- Closes the gap between a lift-out filter canister and the lid of a pool robot, so dirty water can't get past the filter.
- Datum: canister's top shelf and the outer face of its rim.
- Rim outline: 240 x 173 mm with 9 mm corners. A notch 112 mm wide and 59 deep is let into the rear, with 49 mm radii at its inner end. The rim is an upstand 6 mm high and about 1.9 mm thick.
- The lid has a rib above it. Its edge is 10.3 mm over the shelf and spans 1.9 to 3.7 mm inside the rim's outer face.
- An inner basket lifts out past the seal; its flange starts 3.7 mm inside the rim's outer face.
- Pressure is higher inside the canister.
- The lid is closed by one light latch. Stays on when the basket is lifted. 40,000 a year.

A light latch can't squash a solid gasket about 880 mm long, so the lid only bends a thin lip. The lip is about 0.8 mm thick and leans inward at some 43°. It rises to 11 mm over the shelf, so the lid's rib pushes it down by 0.7 mm. The higher pressure inside the canister lifts it against the rib, and the seal tightens as the pump works.

The lip reaches 3.3 mm in from the rim's outer face. That puts it under the rib and leaves 0.4 mm for the basket's flange to pass.

Below the lip a channel 3.5 mm deep and about 1.8 mm wide grips the slightly thicker upstand. It needs no glue and pulls off for cleaning.

I use EPDM, which stays soft in chlorinated water. It is pressed and cured, and the undercut lip is stripped off the core while it flexes.

The part in CadQuery (millimetres):

```python
"""Canister seal. A channel that grips the canister's rim, with a thin lip over it that the lid bends down and the water presses on.
The canister's top shelf lies at z = 232, and the rear, with the notch, is at -y."""

import math
import cadquery as cq

THIN = 2
DRAFT = 0.6
CANISTER_RIM = [(120, 83, 9), (120, -90, 9), (56, -90, 9), (56, -31, 49)]
CANISTER_Z = (44, 232)
LIP_H = 11
LIP_REACH = 3.3


def slope(length, angle=DRAFT):
    """How far a drafted face leans over a length."""
    return abs(length) * math.tan(math.radians(angle))


def lip(out, z):
    """Where the seal's lip, or a line further out, lies at a height."""
    return out + 0.2 - (LIP_REACH + 0.2) * (z - 7.3) / (LIP_H - 7.3)


# The seal's section: distance out from the rim's outline, height over the top shelf
SECTION = [
    (1.4, 2.5),
    (1.4 - slope(5, 1), 7.5),
    (lip(1.1, 7.5), 7.5),
    (lip(1.1, LIP_H), LIP_H),
    (lip(0, LIP_H), LIP_H),
    (lip(0, 7.5), 7.5),
    (0.1 - LIP_REACH, 7.5),
    (0.1 - LIP_REACH + slope(5, 1), 2.5),
    # the groove for the rim
    (-THIN + 0.08, 2.5),
    (-THIN + 0.08 + slope(3.5), 6),
    (-0.12 - slope(3.5), 6),
    (-0.12, 2.5),
]


def section(at, heading):
    """The seal's section across the rim, with x pointing outward."""
    outward = cq.Vector(0, 0, 1).cross(heading)
    return cq.Workplane(cq.Plane(at, outward, heading)).polyline(SECTION).close()


top = CANISTER_Z[1]
radii = [r for _, _, r in CANISTER_RIM]
points = [cq.Vector(x, y, top) for x, y, _ in CANISTER_RIM]
start = cq.Vector(0, points[0].y, top)
finish = cq.Vector(0, points[-1].y, top)

# The right half, clockwise from the front: a straight and a bend for each corner
pieces = []
for corner, following, r in zip(points, [*points[1:], finish], radii):
    a = (corner - start).normalized()
    b = (following - corner).normalized()
    end = corner - a * r
    pieces.append(section(start, a).extrude((end - start).Length))
    bend = -r * a.cross(b).z  # negative where the rim turns outward
    pieces.append(section(end, a).revolve(90, (-bend, 0, 0), (-bend, -bend, 0)))
    start = corner + b * r
pieces.append(section(start, (finish - start).normalized()).extrude((finish - start).Length))

seal = pieces[0]
for piece in pieces[1:]:
    seal = seal.union(piece)

result = seal.mirror("YZ", union=True)
```
